At the front of an underwater robot one frame piece has to carry the ends of four rails, take the lamp bar's clamps and give the crew a hold while the robot hangs from a davit. It stands in two sockets 324 mm apart, each with a 25.3 mm bore 60 mm deep and an M8 cross bolt 16 mm above its floor, which is the datum. The rails' top faces lie 70 and 466 mm up, and their middles 43 mm outside the sockets' axes. A hose coupling stands on the centreline 34 mm behind the sockets with its mouth 492 mm up; it leans 12° rearward, and 55 mm round its axis must stay free above it too. In a lift one upper rail pulls up with 1.3 kN. Ten a year, in fresh water.

One bent tube does all three jobs. It is 25 × 3 mm in 304, which fits the sockets and can be welded to the rails' lugs.

A straight bar across the top would pass about 30 mm from the coupling's axis, well inside the 55 mm that must stay free. So the tube turns forward at the top of each leg, runs 171 mm ahead and crosses there. The space over the coupling stays open, and the front bar becomes the handle, 529 mm above the datum.

All four bends have the same radius, 38 mm on the tube's centreline, so one die makes them. The shortest straight between bends is 95 mm, which the bender can grip.

The rail's pull, 43 mm outside the leg, bends the tube with 57 N m. Its section modulus is 1022 mm³, so the stress is 56 MPa. A 9 mm hole through each leg takes the socket's bolt, which bears on the walls with 1320/(2 × 8 × 3) = 28 MPa.

The part in build123d (millimetres):

```python
"""Front hoop. The datum, the sockets' floors, lies at z = 248; the legs stand at y = 0 and the front looks toward -y."""

from functools import cache
from build123d import *

SIDES = (1, -1)  # left, right
SOCKET_TOP = 308
SOCKET_DEPTH = 60
SOCKET_BOLT_Z = 264
TUBE_D, TUBE_WALL, TUBE_R = 25, 3, 38
HOOP_X, HOOP_Y, HOOP_TOP, HANDLE_Y = 162, 207, 777, -378
HOOP_FOOT = SOCKET_TOP - SOCKET_DEPTH
THREAD = {3: (0.5, 3.4, 5.5, 2.5), 4: (0.7, 4.5, 7, 3), 5: (0.8, 5.5, 8, 4), 6: (1, 6.6, 10, 5), 8: (1.25, 9, 13, 6), 10: (1.5, 11, 16, 8), 12: (1.75, 13.5, 18, 10)}
DOWN = (Align.CENTER, Align.CENTER, Align.MAX)


def at(point, z=(0, 0, 1), x=None):
    """A place whose z axis points along z."""
    return Plane(tuple(point), x_dir=x, z_dir=z).location


def outward(side, x, y, z):
    """A place on one side of the robot, z pointing outward and y up."""
    return at((side * x, y, z), (side, 0, 0), (0, side, 0))


def drilled(d, depth):
    Cylinder(d / 2, depth, align=DOWN, mode=Mode.SUBTRACT)


def cleared(d, depth):
    drilled(THREAD[d][1], depth)


def bent_tube(*points):
    with BuildPart() as tube:
        with BuildLine() as path:
            FilletPolyline(*points, radius=TUBE_R)
        with BuildSketch(Plane(points[0], z_dir=Vector(points[1]) - Vector(points[0]))):
            Circle(TUBE_D / 2)
            Circle(TUBE_D / 2 - TUBE_WALL, mode=Mode.SUBTRACT)
        sweep(path=path.line)
    return tube.part


def hoop(*top):
    with BuildPart() as part:
        add(bent_tube((HOOP_X, 0, HOOP_FOOT), (HOOP_X, 0, HOOP_TOP), *top, (-HOOP_X, 0, HOOP_TOP), (-HOOP_X, 0, HOOP_FOOT)))
        with Locations(*[outward(s, HOOP_X + TUBE_D / 2, 0, SOCKET_BOLT_Z) for s in SIDES]):
            cleared(8, TUBE_D)
    return part.part


@cache
def make_front_hoop():
    return hoop((HOOP_X, HANDLE_Y + HOOP_Y, HOOP_TOP), (-HOOP_X, HANDLE_Y + HOOP_Y, HOOP_TOP))


result = make_front_hoop()
```
